- A small eight-sided planting bucket hangs from a bar between two of its staves. This is one of those two; they stand opposite each other.
- Datum: the bucket's axis at the level of its foot. Every stave's outer face is 46.5 mm from the axis there and leans outward by 5.5°.
- The stave is glued along both edges to neighbours 100 mm long, and to a floor between 6 and 16 mm up.
- The bar is a 9 mm dowel, level, through the axis, with its centre 137 mm up. It is glued in.
- Normal load: 12.5 N on the bar. If the winch is forced against its upper stop, the bar is pulled with about 265 N, half on each ear.
- The ear's top is that stop: it meets the winch's axle. It may be no more than 165 mm up, or travel is lost.
- Wet soil inside, rain outside.
- 10,000 a year.

The forced winch is the load that counts: 265 / 2 = 132 N on each ear, pulling the bar upward through the wood.

- **Length:** 158 mm. Above the bar's hole this leaves 15.8 mm of wood. Shear along the grain is 132 / (2 × 15.8 × 9) = 0.5 MPa, which spruce carries easily. The top is 158 mm up, inside the limit.
- **Thickness:** 9 mm, which also gives the edges a fair width for glue.
- **Edges:** each is bevelled at about 22.4°, so that eight staves close a ring. They spread from 38.5 mm at the foot to 51 mm at the top, which gives the outward lean. The faces stay flat.
- **Hole:** 9.1 mm, for a 9 mm dowel and glue. It is drilled 5.5° off square to the face, so that it is level when the stave leans and the bar passes straight through both ears.

The stave is sawn from spruce strip and its taper routed, with the grain upright.

CAD program (FreeCAD, mm):

```python
"""Ear stave, lying on its outer face.

The origin is the middle of that face's lower edge, 46.5 mm out from the bucket's axis;
x runs up the stave, y across it and z into the wood, towards the axis.
"""

from math import cos, radians, sin, tan

import FreeCAD as App
import Part
from FreeCAD import Vector

GLUE_GAP = 0.1
STAVES = 8
TAPER = 5.5
BUCKET_R = 46.5
STAVE_T = 9
EAR_L = 158
BAR_D = 9
BAR_Z = 137
COS_T = cos(radians(TAPER))
SIN_T = sin(radians(TAPER))
TAN_S = tan(radians(180 / STAVES))

axis = Vector(COS_T, 0, SIN_T)  # along the bucket's axis
inward = Vector(-SIN_T, 0, COS_T)  # square to it, towards the axis

# One sector of the bucket, extruded along the bucket's axis
half_width = TAN_S * (BUCKET_R + EAR_L)
start = axis * (-2 * EAR_L)
apex = start + inward * BUCKET_R
base = start - inward * EAR_L
side = Vector(0, half_width, 0)
profile = Part.makePolygon([apex, base - side, base + side, apex])
sector = Part.Face(profile).extrude(axis * (4 * EAR_L))

# Hole for the bar, square to the bucket's axis
bar_hole = Part.makeCylinder(
    (BAR_D + GLUE_GAP) / 2,
    4 * STAVE_T,
    Vector(BAR_Z / COS_T, 0, 0) - inward * (2 * STAVE_T),
    inward,
)

board = Part.makeBox(EAR_L, 2 * BUCKET_R, STAVE_T, Vector(0, -BUCKET_R, 0))
stave = board.common(sector).cut(bar_hole)

result = stave
Part.show(result)
```
